- Keeps a plastic hose socket from being pulled out of the side wall of a small plastic case.
- The socket passes through a hole 7.4 mm across at most. Datum: the wall's inner face, on the socket's axis.
- From the datum inward, the socket has a groove 5 mm in diameter and 1.6 mm long. Beyond it the body is 7 mm across, with two flats 6 mm apart.
- The part goes on after the socket, from above and square to the axis, in a case already full of tubes. It should need no tool and come off again for service.
- A snagged hose pulls the socket outward with 20 N.
- Indoors, dry; 60,000 a year.

Only one direction of approach is free, square to the axis, so the part is an open ring that snaps into the groove. Acetal springs back after being spread, and injection moulding forms the whole shape in one shot.

The bore is 5 mm, to sit on the groove. The mouth narrows to 4.5 mm, so each lip spreads by 0.25 mm as it passes and then closes behind the socket's middle. Outward the mouth flares to about 6.4 mm, which finds the groove by feel.

At 1.5 mm thick it fills the 1.6 mm groove with 0.1 mm of play. The outside is 10 mm across and overlaps the edge of the hole by 1.3 mm. The 20 N passes from the groove's shoulder through the ring into the wall; over some 25 mm² of ring that is a shear of less than 1 MPa. The ring is 2.5 mm wide, which gives a thumb something to push on.

CAD program (CadQuery, mm):

```python
"""Socket clip. Snaps into the air socket's groove behind the wall.

Drawn lying flat: z is the socket's axis, and the mouth opens toward +x, which points down in the case. Either face may lie on the wall.
"""

import math
import cadquery as cq

CLIP_GROOVE_D = 5
CLIP_D = 10
CLIP_T = 1.5
CLIP_MOUTH = 4.5


def mirrored(right):
    """A closed outline from its right half."""
    return [*right, *((-y, z) for y, z in right[::-1])]


lip = math.sqrt(CLIP_GROOVE_D ** 2 - CLIP_MOUTH ** 2) / 2 + 0.6
mouth = (
    cq.Workplane("XY")
    .polyline([(x, y) for y, x in mirrored([(CLIP_MOUTH / 2 + 1.5, CLIP_D / 2), (CLIP_MOUTH / 2, lip), (CLIP_MOUTH / 2, 0)])])
    .close()
    .extrude(CLIP_T)
)
clip = (
    cq.Workplane("XY")
    .circle(CLIP_D / 2)
    .circle(CLIP_GROOVE_D / 2)
    .extrude(CLIP_T)
    .cut(mouth)
)

result = clip
```
